A rubber seal lip in a ball bearing needs a stiff backbone. There is one at each end of the bearing, so 40,000 a year.

It drops into a 41.6 seat in the stationary outer ring and rests on a flat shoulder that begins at 38 diameter. The rim of a steel shield then lies on top. Between shoulder and rim there is 0.35 mm.

The rubber is moulded and bonded onto this part in a steel mould, which must shut tight on it. The lip rubs on a shaft ring of 27.6, and needs free rubber between that ring and the backbone so that it can flex. The part must keep the lip central. It stays in grease, at up to 80 °C.

A space of 0.35 between two flat faces asks for a flat washer in 0.35 sheet. I use DC01, pierced and blanked in one stroke so that hole and rim are concentric, since the rim centres the lip.

The outside is 41.5, 0.05 clear all round in its seat. It overlaps the shoulder by 1.75, enough for the shield's rim to clamp it squarely.

The hole is 32. That leaves 2.2 mm a side to the turning ring for the lip and its flexing neck.

The washer has no bends or further holes, so the mould can shut on flat steel. It is phosphated so that the rubber bonds.

CAD program (FreeCAD, mm):

```python
"""Seal carrier. z = 0 is the plane of the bearing's balls; the shoulder it rests on is at z = 5.7."""

import FreeCAD as App
import Part
from FreeCAD import Vector

SHEET = 0.35
SEAL_SEAT_Z = 5.7
CARRIER_D, CARRIER_HOLE = 41.5, 32  # centred by the seal seat

seat = Vector(0, 0, SEAL_SEAT_Z)
carrier = Part.makeCylinder(CARRIER_D / 2, SHEET, seat)
carrier = carrier.cut(Part.makeCylinder(CARRIER_HOLE / 2, SHEET, seat))

result = carrier
Part.show(result)
```
